- Joins two steering shafts and lets them telescope 50 mm while passing 200 N m.
- Lengths run from the tube's wheel end.
- Upper shaft, steel: its tail fills the first 21 mm with 18 teeth of module 1, 25° flanks, 19.8 over the tips. A groove 15.4 mm in diameter crosses the teeth from 13 to 17. This joint must never loosen.
- Lower shaft: a greased plastic sleeve, 40 long, with the same number and module of teeth. Its front end lies between 64 and 114 as the reach changes, and all 40 mm must stay engaged.
- The lower shaft begins to thicken at 116 when the wheel is drawn in.
- Dry cabin, 25,000 a year.

The two limits nearly fix the length: the sleeve needs 114 mm, and the lower shaft's thick part begins at 116. The tube is 115 mm long.

It is sawn from S355 steel tube, 25 mm outside, and one set of teeth is broached right through. The same bore then serves both shafts. Behind the tooth spaces, 19.9 mm across, 2.55 mm of wall remains. At 200 N m it sees 16 × 200,000 × 25 / (π × (25⁴ − 19.9⁴)) = 109 MPa of shear, about half of what this steel bears before it yields.

On the upper shaft the teeth are 0.03 mm tight at the pitch circle, which removes play. A press fit alone could creep under the sleeve's drag, so a band 4 mm wide is staked 0.5 mm deep all round. It pushes the tube's teeth into the shaft's groove and locks the tube both ways.

The part in CadQuery (millimetres):

```python
"""Shaft tube. It is pressed on the upper shaft's teeth and staked until its own teeth lie on the groove's floor. It slides on the lower shaft's sleeve."""

import cadquery as cq
from math import acos, cos, hypot, pi, radians, sin, tan

SPLINE = (1, 18)
FLANK = 25
TUBE_X, TUBE_D = (-137, -22), 25
STAKE_X, STAKE_WIDTH, STAKE_DEPTH = -124, 4, 0.5  # a band of the tube is staked all round into a groove across the upper shaft's teeth
TUBE_TIGHT = 0.03


def teeth(module, count, tip=1, root=1.25, play=0):
    """The corners of an involute spline."""
    pitch, angle = module * count / 2, radians(FLANK)
    involute = lambda a: tan(a) - a
    half = lambda r: (pi * module / 2 + play) / (2 * pitch) + involute(angle) - involute(acos(min(pitch * cos(angle) / r, 1)))
    steps = 4
    radii = [pitch + module * ((root + tip) * (k / steps) ** 1.3 - root) for k in range(steps + 1)]
    tooth = [(r, -half(r)) for r in radii] + [(r, half(r)) for r in radii[::-1]]
    return [(r * cos(a + 2 * pi * k / count), r * sin(a + 2 * pi * k / count)) for k in range(count) for r, a in tooth]


def roots(spline):
    return spline[0] * (spline[1] - 2.5) / 2


WAIST_D = 2 * roots(SPLINE) - 0.1

tube_teeth = teeth(*SPLINE, tip=0.95, root=0.75, play=-TUBE_TIGHT)
tube_blank = (
    cq.Workplane("XY")
    .circle(TUBE_D / 2)
    .polyline(tube_teeth)
    .close()
    .extrude(TUBE_X[1] - TUBE_X[0])
)

r, z0, z1 = TUBE_D / 2, STAKE_X - TUBE_X[0], STAKE_X + STAKE_WIDTH - TUBE_X[0]
shrink = WAIST_D / 2 / min(hypot(x, y) for x, y in tube_teeth)
band = (
    cq.Workplane("XY", origin=(0, 0, z0))
    .circle(TUBE_D / 2 - 1)
    .polyline([(x * shrink, y * shrink) for x, y in tube_teeth])
    .close()
    .extrude(z1 - z0)
)
groove = (
    cq.Workplane("XZ")
    .polyline([(r, z0), (r - STAKE_DEPTH, z0 + STAKE_DEPTH), (r - STAKE_DEPTH, z1 - STAKE_DEPTH), (r, z1)])
    .close()
    .revolve(360, (0, 0), (0, 1))
)

result = tube_blank.union(band).cut(groove)
```
